- Backs up a copper fuse clip so that its grip on the fuse's blade does not depend on the copper alone.
- Datum: the copper bar's face on which the clip stands; z towards the clip's mouth, mm.
- Bar: 15 wide, 3 thick, below z 0. The spring has to pass round it.
- Clip: 18 long, two legs; their outer faces are parallel and 9 apart from z 20.5 to 27.5 with a fuse in place.
- Behind the bar: an insulating plate with a window 16.6 x 20.4.
- It slides on from the clip's end, after the clip is welded.
- Wanted: at least 100 N from each leg on the fuse, clip and spring together.
- Stays loaded for years in a warm case.
- 60,000 a year.

Copper relaxes when it is warm and loaded for years, so hard 301 stainless strip supplies lasting force. A progressive die and multi-slide form it, which suits 60,000 a year.

The spring is a lyre of 1.2 x 16 mm strip. Its foot is 19.4 mm over the outside, so it passes round the 15 mm bar; the bar's lower corners are closest, with about 0.1 mm. The foot lies 6.7 mm below the bar's face, in the plate's window.

The legs lean in by 10° and press at about z 25, on the clip's parallel faces. Each is preset 5.5° further in than the model shows, which keeps it loaded. The model has the legs 8.4 mm apart; the clip with its fuse spreads them to 9 mm. Short flared tips round the line of contact. They give no lead-in along the clip, so a tool has to spread the legs while the spring slides on.

Bends have an inner radius of 4.8 mm, four thicknesses, because hard strip cracks in tight ones. I estimate 115 N a leg with the clip's own force, still to be tested.

The model, in FreeCAD:

```python
"""Clip spring, drawn with its legs spread to 8.4, nearly as it sits. Free, each leg stands 5.5 degrees further in: form it so.

z 0 is the underside of the foot, 6.7 below the bar's face.
"""

import math
import FreeCAD as App
import Part
from FreeCAD import Vector

JAW_SPRING = dict(
    t=1.2, width=8, outside=19.4, r=4.8, lean=10, gap=8.4, land=0, tip=2.5, keel=6
)  # a narrower spring for other contacts; the clip spring differs only in width
CLIP_SPRING = dict(JAW_SPRING, width=16)  # with the clip's own, 115 N a leaf
NECK_R = 3.2
FLARE = 30


def sind(angle):
    return math.sin(math.radians(angle))


def cosd(angle):
    return math.cos(math.radians(angle))


def half_foot(s):
    return s["outside"] / 2 - s["r"] - s["t"]


def leg(s):
    """The legs are just so long that they close to the gap."""
    r = max(NECK_R, s["r"])
    reach = half_foot(s) + (s["r"] + s["t"] + r) * cosd(s["lean"])
    return (reach - r - s["t"] - s["gap"] / 2) / sind(s["lean"])


def folds(s):
    """From the middle of the foot to a tip: each bend's angle and inner radius, and the straight after it."""
    r = max(NECK_R, s["r"])
    if s["land"]:
        neck = [(-s["lean"], r, s["land"]), (-FLARE, r, s["tip"])]
    else:
        neck = [(-s["lean"] - FLARE, r, s["tip"])]
    return [
        (s["keel"], s["r"], half_foot(s) / cosd(s["keel"])),
        (90 + s["lean"] - s["keel"], s["r"], leg(s)),
        *neck,
    ]


def turn(v, angle):
    """Turn a vector in the YZ plane."""
    return App.Rotation(Vector(1, 0, 0), angle).multVec(v)


s = CLIP_SPRING
x = -s["width"] / 2

edges = []
ends = []
for depth in (0, s["t"]):
    end, way = Vector(x, 0, depth), Vector(0, 1, 0)
    for angle, r, length in folds(s):
        if angle:
            radius = r + (s["t"] - depth if angle > 0 else depth)
            to_centre = turn(way, 90 if angle > 0 else -90) * radius
            centre = end + to_centre
            middle = centre - turn(to_centre, angle / 2)
            arc_end = centre - turn(to_centre, angle)
            edges.append(Part.Arc(end, middle, arc_end).toShape())
            end, way = arc_end, turn(way, angle)
        line_end = end + way * length
        edges.append(Part.LineSegment(end, line_end).toShape())
        end = line_end
    ends.append(end)
edges.append(Part.LineSegment(*ends).toShape())
edges.append(Part.LineSegment(Vector(x, 0, 0), Vector(x, 0, s["t"])).toShape())

profile = Part.Face(Part.Wire(Part.sortEdges(edges)[0]))
half = profile.extrude(Vector(s["width"], 0, 0))
strip = half.fuse(half.mirror(Vector(0, 0, 0), Vector(0, 1, 0))).removeSplitter()

result = strip
Part.show(result)
```
